The outer half of a drone's arm folds 95° downward at this fitting, which is bonded to a 35 mm tube that begins 16 mm outboard of the joint face and has 3.1 mm holes for locating screws in both sides, 57 mm from its end. From the joint face and the tube's axis, a 6 mm pin lies in the face's plane 26 mm below, between fork cheeks 14 mm apart; the mating half has a flat underside 19.5 mm below the axis to stop the hanging arm, and an 8 mm wide latch rests 28 mm above the axis and drops its nose 14.25 mm outboard, down to 24.3 mm. The rotor lifts with 150 N at 456 mm, a 10 mm loom and an 8 mm hose slide through as the arm folds, and 1,800 are made a year.

Lift presses the joint shut with 150 × 0.456 = 68 N m. The face is cut back 0.3 mm up to 8 mm above the axis, so contact starts 34 mm from the pin. The joint then closes at the latch and cannot bind at the hinge. The pin pulls with at most 68 / 0.034 = 2.0 kN, or 25 MPa of bearing pressure in a tongue 13.5 mm wide.

Tongue, ring and catch share one section, so the head starts as a 6061-T6 extrusion and is then turned and milled. The catch is 10 mm wide and ends 14 mm behind the face, which leaves the latch 0.25 mm of play. A flat heel below the pin meets the other half's underside at 95°.

The barrel, 38.6 mm over a 35.15 mm bore, sees 37 MPa. A thicker band at its end takes the M3 threads. The 28 mm passage has a mouth rounded to 3 mm, so that loom and hose slide without chafing.

CAD program (CadQuery, mm):

```python
"""Fold head."""

import math
import cadquery as cq

TUBE_D = 35
TUBE_WALL = 1.2
BONDED_SEAT = TUBE_D + 0.15
TUBE_PEG_L = 4
TUBE_PEG_Y = TUBE_D / 2 - TUBE_WALL + TUBE_PEG_L
LEAD = 0.5  # lead-in chamfers
FOLD_RANGE = 95
HEEL_L = 12
FOLD_L, FOLD_BARREL_D, FOLD_BAND_D, FOLD_BAND_L = 80, 38.6, 41.6, 14
FLANGE_D, FLANGE_W, FLANGE_TOP, FLANGE_BOTTOM, CABLE_BORE = 44, 2 * TUBE_PEG_Y, 21, -19.5, 28
HEAD_FLANGE_L = 14
FACE_RELIEF, FACE_LAND_Z = 0.3, 8  # the head's face stands back below that height, so that the joint shuts at the latch and never binds at the pin
HEAD_SEAT = 16
FOLD_PEG_X = FOLD_L - FOLD_BAND_L / 2
PIN_Z = -26
PIN_D = 6
KNUCKLE_R = 6
TONGUE_W = 13.5
CATCH_W = 10
CATCH_TOP = 28


def sin(angle):
    return math.sin(math.radians(angle))


def cos(angle):
    return math.cos(math.radians(angle))


def bar(width, z0, z1):
    """A rectangular bar over the whole length of the fold half."""
    return (
        cq.Workplane("YZ", origin=(-KNUCKLE_R, 0, (z0 + z1) / 2))
        .rect(width, z1 - z0)
        .extrude(FOLD_L + KNUCKLE_R)
    )


def turned(profile):
    """Revolves a profile of (place along the axis, radius)."""
    return cq.Workplane("XY").polyline(profile).close().revolve(360, (0, 0, 0), (1, 0, 0))


# The turned outside of a fold half from its open end: band, barrel and the back of the flange.
HEAD_OUTSIDE = [
    (FOLD_L, FOLD_BAND_D / 2 - LEAD),
    (FOLD_L - LEAD, FOLD_BAND_D / 2),
    (FOLD_L - FOLD_BAND_L, FOLD_BAND_D / 2),
    (FOLD_L - FOLD_BAND_L - 4, FOLD_BARREL_D / 2),
    (HEAD_FLANGE_L + 3, FOLD_BARREL_D / 2),
    (HEAD_FLANGE_L, FLANGE_D / 2 + 0.5),
    (HEAD_FLANGE_L, 40),
    (FOLD_L, 40),
]
HEAD_INSIDE = [
    (FOLD_L, 0),
    (FOLD_L, BONDED_SEAT / 2 + LEAD),
    (FOLD_L - LEAD, BONDED_SEAT / 2),
    (HEAD_SEAT, BONDED_SEAT / 2),
    (HEAD_SEAT, CABLE_BORE / 2 + 1),
    (HEAD_SEAT - 1, CABLE_BORE / 2),
    (HEAD_SEAT - 1, 0),
]
CABLE_MOUTH_R = 3  # lead and hose slide over it
HEEL_FACE = [(-(FLANGE_BOTTOM - PIN_Z - drop * -cos(FOLD_RANGE)) / sin(FOLD_RANGE), PIN_Z - drop) for drop in (0, HEEL_L + 2)]  # lies flat under the mating half when the arm hangs

# The extruded bar: a ring, with the hinge's tongue below and the latch's catch above.
half = (
    cq.Workplane("YZ", origin=(-KNUCKLE_R, 0, 0))
    .circle(FLANGE_D / 2)
    .circle(CABLE_BORE / 2)
    .extrude(FOLD_L + KNUCKLE_R)
    .intersect(bar(FLANGE_W, FLANGE_BOTTOM, FLANGE_TOP))
    .union(bar(TONGUE_W, PIN_Z - HEEL_L, -16))
    .union(bar(CATCH_W, 16, CATCH_TOP))
    .cut(turned(HEAD_OUTSIDE))
    .cut(turned(HEAD_INSIDE))
)

# the tongue keeps a heel, which stops the hanging arm
knuckle = (
    cq.Workplane("XZ")
    .moveTo(*HEEL_FACE[1])
    .lineTo(*HEEL_FACE[0])
    .lineTo(-KNUCKLE_R, PIN_Z)
    .threePointArc((-KNUCKLE_R * cos(45), PIN_Z + KNUCKLE_R * sin(45)), (0, PIN_Z + KNUCKLE_R))
    .lineTo(0, 40)
    .lineTo(-2 * KNUCKLE_R, 40)
    .lineTo(-2 * KNUCKLE_R, HEEL_FACE[1][1])
    .close()
    .extrude(30, both=True)
)
half = half.cut(knuckle)

half = (
    half.edges("%CIRCLE")
    .filter(lambda e: abs(e.radius() - CABLE_BORE / 2) < 0.01 and abs(e.Center().x) < 0.01)
    .fillet(CABLE_MOUTH_R)
)

relief = (
    cq.Workplane("XY", origin=(0, 0, PIN_Z + KNUCKLE_R))
    .box(FACE_RELIEF, 2 * FLANGE_W, FACE_LAND_Z - PIN_Z - KNUCKLE_R, centered=(False, True, False))
)
half = half.cut(relief)

# the hinge pin's reamed hole, then the M3 threads for the screws that clock the tube
result = (
    half.copyWorkplane(cq.Workplane("ZX", origin=(0, TONGUE_W / 2, PIN_Z)))
    .cskHole(PIN_D + 0.02, PIN_D + 0.8, 90)
    .copyWorkplane(cq.Workplane("ZX", origin=(FOLD_PEG_X, TUBE_PEG_Y, 0)))
    .hole(3)
)
```
